The belt drive on one side of a robot's wrist needs a cover. It keeps paint mist out to IP54 and takes the occasional bump against a hanging panel.

Heights start at the outer face of the gasket, which lies on the wrist's flat cheek. The origin is the bend axis, and x points toward the tool. The cheek has a radius of 96 round the bend axis. Behind that it narrows to 72 across at x = −158, and it ends at x = −184, against a round collar that stands 12 high.

To be covered:
- at x = 0, a turning disc 96 mm across, 2 high, and a 50 mm pulley;
- at x = −140, a fixed flange 59 mm across, 2 high, and a 54 mm pulley;
- both pulleys end at 25, and their screw heads at 31;
- a 35 mm idler at x = −70, 26 mm to one side, 25.3 high;
- the belt, 9 mm wide, round both pulleys, with the idler pressing on its back.

The belt must be reachable for service. 400 covers a year.

The cover follows the belt: a dome drawn round two circles, with a flat rim. A box over the same parts would stand out at the corners, where a bump lands first.

It is sand-cast in A356, which suits 400 a year and gives the domed shape in one piece with a 4 mm wall. The sides slope, so the pattern draws. Only the rim is faced. The screw holes are drilled and counterbored for the heads, and the M6 hole is tapped.

Inside, the ceiling is at 33, 2 mm above the screw head at x = −140 and almost 8 mm above the idler. A raised disc over the bend axis gives more room there, and brings the height to 45.

The 8 mm rim has a radius of 94 round the bend axis, inside the cheek's 96. At x = −158 it is 79 across and overhangs the cheek by 3.4 mm a side, which leaves a seal just under 3 mm wide there. It ends at x = −183, 1 mm short of the collar, so a casting that comes out longer is filed back. Seven M4 screws hold it: five round the large end, and two in small ears beside the narrow end. The outside also has a low pad and a boss with an M6 thread. That hole goes through to the belt, so an M6 × 6 set screw with thread sealant must close it, or the cover misses IP54.

CAD program (build123d, mm):

```python
"""Near wrist cover."""

from functools import cache
from math import acos, atan2, cos, degrees, dist, radians, sin
from typing import NamedTuple
from build123d import *

PITCH = {3: 0.5, 4: 0.7, 5: 0.8, 6: 1, 8: 1.25, 10: 1.5, 12: 1.75, 14: 1, 16: 2, 20: 2.5, 23: 1, 32: 1.5, 40: 1.5}  # ISO 261; M14 and all over M20 are fine
CLEARANCE = {3: 3.4, 4: 4.5, 5: 5.5, 6: 6.6, 8: 9, 10: 11, 12: 13.5, 16: 17.5}  # ISO 273
HEAD = {3: (5.5, 2.5), 4: (7, 3), 5: (8.5, 4), 6: (10, 5), 8: (13, 6), 10: (16, 8), 12: (18, 10), 16: (24, 14)}  # ISO 4762: head, key


class Bolts(NamedTuple):
    """Cap screws of class 12.9, set with threadlocker, at spots of a joint face; grip is the length that they clamp."""
    spots: tuple
    d: int
    grip: float
    length: int

    @property
    def thread(self):
        return self.length - self.grip + 1.5 * PITCH[self.d]

    @property
    def drilled(self):
        return self.thread + 2 * PITCH[self.d]

    @property
    def core(self):
        return round(self.d - PITCH[self.d], 1)

    @property
    def sink(self):
        return HEAD[self.d][0] + (1 if self.d < 8 else 2)


class Gate(NamedTuple):
    """Where the melt enters a casting: on the parting, its height along the mould's pull."""
    at: tuple
    outward: tuple
    pull: tuple
    width: float
    height: float

    @property
    def place(self):
        return Plane(self.at, self.outward, self.pull).location


def polar(radius, angle):
    return radius * cos(radians(angle)), radius * sin(radians(angle))


def on_circle(d, angles):
    return tuple(polar(d / 2, a) for a in angles)


def corners(x, y):
    return (x, y), (-x, y), (-x, -y), (x, -y)


def above(z, x=0, y=0):
    return Plane((x, y, z), (1, 0, 0), (0, 0, 1)).location


def below(z, x=0, y=0):
    return Plane((x, y, z), (1, 0, 0), (0, 0, -1)).location


def stepped(*steps):
    """Points (r, z) of a run of cylinders, each given as (diameter, from, to)."""
    return [(d / 2, z) for d, start, end in steps for z in (start, end)]


def filled(contour):
    """A contour (r, z) closed to the axis."""
    return [(0, contour[0][1]), *contour, (0, contour[-1][1])]


FLIP = Rot(180, 0, 0)
TOP = (0, 0, 1)
FRONT = (1, 0, 0)
DRAFT = 1.5
SPIGOT = 5
STUB = 0.5  # what is left of a gate on an unmachined face
BELT_CENTRES = 140
LID_RIM = [(0, 0, 94), (-112, 55, 12), (-BELT_CENTRES, 0, 43), (-112, -55, 12)]
LID_RIM_THICK, LID_WALL = 8, 4
LID_FOOT = (78, 41)  # radii round the bend axis and round the axis of the pulley at x = -140
NEAR_LID = (68, 36, 37)
LID_GATE = Gate((LID_RIM[0][2] + STUB, 0, 0), FRONT, TOP, 16, 5)
LID_DISC = (64, 43, 8)
LID_PLUG_SEAT, LID_PLUG, LID_PLUG_BOSS = above(NEAR_LID[2] + LID_DISC[2], -6, 52), Bolts(((0, 0),), 6, 0, 6), 14
LID_PAD_SEAT, LID_PAD, LID_DIMPLES = above(NEAR_LID[2] - 1, -108), (22, 66, 4), ((0, -21), (0, 21))
LID_BOLTS = Bolts((*on_circle(172, range(-100, 101, 50)), (-112, 59), (-112, -59)), 4, LID_RIM_THICK - 1, 16)


def outline(points, radius=0):
    """A polygon with rounded corners."""
    area = sum(a[0] * b[1] - a[1] * b[0] for a, b in zip(points, [*points[1:], points[0]]))
    with BuildSketch() as sketch:
        Polygon(*(points if area > 0 else points[::-1]), align=None)
        if radius:
            fillet(sketch.vertices(), radius)
    return sketch.sketch


def rectangle(x0, y0, x1, y1, radius=0):
    return outline([(x0, y0), (x1, y0), (x1, y1), (x0, y1)], radius)


def panel(width, height, radius=0):
    return outline(corners(width / 2, height / 2), radius)


def disc(radius, x=0, y=0):
    with BuildSketch() as sketch:
        with Locations((x, y)):
            Circle(radius)
    return sketch.sketch


def wrapped(circles):
    """The outline of a band pulled round circles (x, y, r), which are listed anticlockwise."""
    pairs = list(zip(circles, [*circles[1:], circles[0]]))
    normals = [degrees(atan2(b[1] - a[1], b[0] - a[0]) - acos((a[2] - b[2]) / dist(a[:2], b[:2]))) for a, b in pairs]

    def touch(circle, angle):
        return Vector(circle[:2]) + Vector(polar(circle[2], angle))

    with BuildSketch() as sketch:
        with BuildLine():
            for k, (a, b) in enumerate(pairs):
                before, after = normals[k - 1], normals[k]
                ThreePointArc(touch(a, before), touch(a, before + (after - before) % 360 / 2), touch(a, after))
                Line(touch(a, after), touch(b, after))
        make_face()
    return sketch.sketch


def drafted(shape, height, edge=0):
    """A sketch raised to a height with foundry draft, and its top edge rounded."""
    with BuildPart() as body:
        extrude(shape, height, dir=(0, 0, 1))
        draft(body.faces().sort_by(Axis.Z)[1:-1], Plane.XY, DRAFT)
        if edge:
            fillet(body.faces().sort_by(Axis.Z)[-1].edges(), edge)
    return body.part


def spun(profile):
    """A profile (r, z) revolved about z."""
    with BuildPart() as body:
        revolve(Plane.XZ * outline(profile), Axis.Z)
    return body.part


def rod(d, start, end):
    return spun(filled(stepped((d, start, end))))


def cut(shape, face=Pos(), spots=((0, 0),)):
    add([face * Pos(spot) * shape for spot in spots], mode=Mode.SUBTRACT)


def cleared(face, bolts, sink=0):
    """Clearance holes over a joint face, counterbored so far over the heads' seat."""
    steps = [(CLEARANCE[bolts.d], -SPIGOT, bolts.grip)] + [(bolts.sink, bolts.grip, bolts.grip + sink)] * bool(sink)
    cut(spun(filled(stepped(*[(d, max(start, 0), end) for d, start, end in steps]))), face, bolts.spots)


def pierced(face, d, thick, spots=((0, 0),)):
    cut(rod(d, 0, thick), face, spots)


def gate_stub(gate):
    extrude(gate.place * rectangle(-4, -gate.width / 2, 0, gate.width / 2), gate.height)


def lid_dome(crown, wall=0):
    """The belt's hood on a wrist cover, so far inside its skin."""
    sections = [(LID_FOOT, LID_RIM_THICK - 1), (crown[:2], crown[2] - wall)]
    with BuildPart() as dome:
        loft([Pos(0, 0, z) * wrapped([(0, 0, big - wall), (-BELT_CENTRES, 0, small - wall)]) for (big, small), z in sections], ruled=True)
        fillet(dome.faces().sort_by(Axis.Z)[-1].edges(), 7 - wall)
    return dome.part


def lid_disc(crown, wall=0):
    """The raised disc on the near cover."""
    foot, top, height = LID_DISC
    return [spun(filled([(foot - wall / 2, crown[2] - 1 - wall), (top - wall / 4, crown[2] + height - wall)]))] * (crown == NEAR_LID)


def lid_mouth():
    return wrapped([(x, 0, radius - LID_WALL + 0.6) for x, radius in zip((0, -BELT_CENTRES), LID_FOOT)])


@cache
def lid_body(crown, stock=0):
    with BuildPart() as body:
        add([above(-stock) * drafted(wrapped(LID_RIM), LID_RIM_THICK + stock, 2), lid_dome(crown), *lid_disc(crown)])
        if crown == NEAR_LID:
            add(LID_PLUG_SEAT * above(-LID_DISC[2]) * drafted(disc(LID_PLUG_BOSS / 2), LID_DISC[2]))
            add(LID_PAD_SEAT * drafted(panel(*LID_PAD[:2], 10), LID_PAD[2], 1))
            cut(drafted(disc(5), 2, 1), LID_PAD_SEAT * below(LID_PAD[2]), LID_DIMPLES)
    return body.part


@cache
def lid_room(crown):
    with BuildPart() as room:
        add([above(-2) * drafted(lid_mouth(), LID_RIM_THICK + 1.5), lid_dome(crown, LID_WALL), *lid_disc(crown, LID_WALL)])
    return room.part


def lid(crown):
    with BuildPart() as body:
        add(lid_body(crown))
        gate_stub(LID_GATE)
        cut(lid_room(crown))
        cleared(Pos(), LID_BOLTS, 2)
    return body.part


with BuildPart() as cover:
    add(lid(NEAR_LID))
    pierced(LID_PLUG_SEAT * FLIP, LID_PLUG.d, LID_DISC[2] + LID_WALL)

result = cover.part
```
